A robot's head turns on a hollow upright shaft. This part holds the shaft's two bearings on top of the body's frame.

Datum: the top face of the frame's 6 mm plate, on the shaft's axis.
- The plate has a 50.3 mm hole and four M4 threads on a 67 mm circle, at 45 degrees.
- Bearings: two of 30 x 42 x 7 mm. The lower one starts 1 mm below the datum, the upper one ends 61 mm above it. A loose spacer stands between their outer rings.
- From below, a hub of 33.5 mm diameter turns close under the lower bearing.
- A plate on top holds the upper bearing down. It has three clearance holes for M3 on a 50 mm circle, one of them at 90 degrees.
- Load: a hand's push of 30 N on the head, 309 mm above the datum.
- The bearings must line up well. 100 a year.

Alignment comes first, so both bearings share one 42 mm bore, turned in a single pass from the top. It ends at a lip 3 mm thick with an opening of 38 mm, which carries the lower bearing's outer ring and lets the 33.5 mm hub turn free. The bearings' centres end up 55 mm apart.

The plate on top must land on the upper bearing before it meets the housing. Bearings and spacer together are 62 mm long, but each bearing may be up to 0.12 mm narrower, so a bore just as deep could leave a gap of up to 0.24 mm. The bore above the lip is therefore 61.5 mm deep, and the housing 64.5 mm long in all: the upper bearing stands 0.5 mm out of it. With the narrowest bearings that leaves 0.26 mm for errors in the bore's depth and the spacer's length, which may each be 0.1 mm out either way.

It is turned from 6061-T6, which is light and cuts cleanly. A 50 mm spigot, 4 mm long, centres the housing in the frame's plate. Above it a flange of 78 x 6 mm takes four M4 screws. The push makes 30 x 0.309 = 9.3 N m at the flange; shared by two screws 47 mm from the other pair, that is about 100 N each.

The body is 58 mm across. Its wall is then 8 mm, enough for the three M3 threads in the top face with 2.5 mm of metal on either side, and the flange's screw heads still pass beside it.

The part in FreeCAD (millimetres):

```python
"""Neck housing. z = 0 is the spigot's lower end, 4 mm below the datum."""

import math
import FreeCAD as App
import Part
from FreeCAD import Vector

PITCH = {3: 0.5, 4: 0.7, 5: 0.8, 6: 1, 12: 1, 16: 1, 19: 1, 20: 1, 22: 1}
CLEAR = {3: 3.4, 4: 4.5, 5: 5.5, 6: 6.6, 3.5: 3.9, 4.2: 4.5}
TAP_DEPTH = {3: 8, 4: 12, 6: 15}  # of blind threads
LEAD = 0.5
B6806 = (30, 42, 7)
HOUSING_L = 64.5  # the upper bearing stands 0.5 out of it, so that the plate on top lands on the bearing
HOUSING_D = 58
HOUSING_SPIGOT = (50, 4)
HOUSING_FLANGE = (78, 6)
HOUSING_PCD = 67
HOUSING_LIP = (38, 3)
STOP_PCD = 50


def circle(pcd, count, start=0):
    return [(pcd / 2 * math.cos(math.radians(a)), pcd / 2 * math.sin(math.radians(a))) for a in (start + 360 * k / count for k in range(count))]


def drill(shape, places, d, depth):
    for x, y, z in places:
        shape = shape.cut(Part.makeCylinder(d / 2, depth, Vector(x, y, z - depth)))
    return shape


def tap(shape, places, d):
    """A blind thread, with its drilled hole three pitches deeper."""
    shape = drill(shape, places, d, TAP_DEPTH[d])
    return drill(shape, places, d - PITCH[d], TAP_DEPTH[d] + 3 * PITCH[d])


def stepped(steps, lead=LEAD, bore=False):
    """The (radius, z) outline of (diameter, end) steps that start at z = 0, with a chamfer on every outside corner."""
    out, z, way = [], 0, -1 if bore else 1
    for k, (d, end) in enumerate(steps):
        r = d / 2
        rises, falls = (k == 0 or way * (d - steps[k - 1][0]) > 0), (k == len(steps) - 1 or way * (d - steps[k + 1][0]) > 0)
        out += [(r - way * lead, z), (r, z + lead)] if rises and lead else [(r, z)]
        out += [(r, end - lead), (r - way * lead, end)] if falls and lead else [(r, end)]
        z = end
    return out


def section(outside, inside):
    """The half section of a round piece about Z."""
    points = [Vector(r, 0, z) for r, z in [*outside, *reversed(inside)]]
    return Part.Face(Part.makePolygon(points + points[:1]))


HOUSING_OUTLINE = stepped([(HOUSING_SPIGOT[0], HOUSING_SPIGOT[1]), (HOUSING_FLANGE[0], HOUSING_SPIGOT[1] + HOUSING_FLANGE[1]), (HOUSING_D, HOUSING_L)])
HOUSING_BORE = stepped([HOUSING_LIP, (B6806[1], HOUSING_L)], 0.3, bore=True)

p = section(HOUSING_OUTLINE, HOUSING_BORE).revolve(Vector(0, 0, 0), Vector(0, 0, 1), 360)
p = drill(p, [(x, y, HOUSING_SPIGOT[1] + HOUSING_FLANGE[1]) for x, y in circle(HOUSING_PCD, 4, 45)], CLEAR[4], HOUSING_FLANGE[1])
p = tap(p, [(x, y, HOUSING_L) for x, y in circle(STOP_PCD, 3, 90)], 3)

result = p
Part.show(result)
```
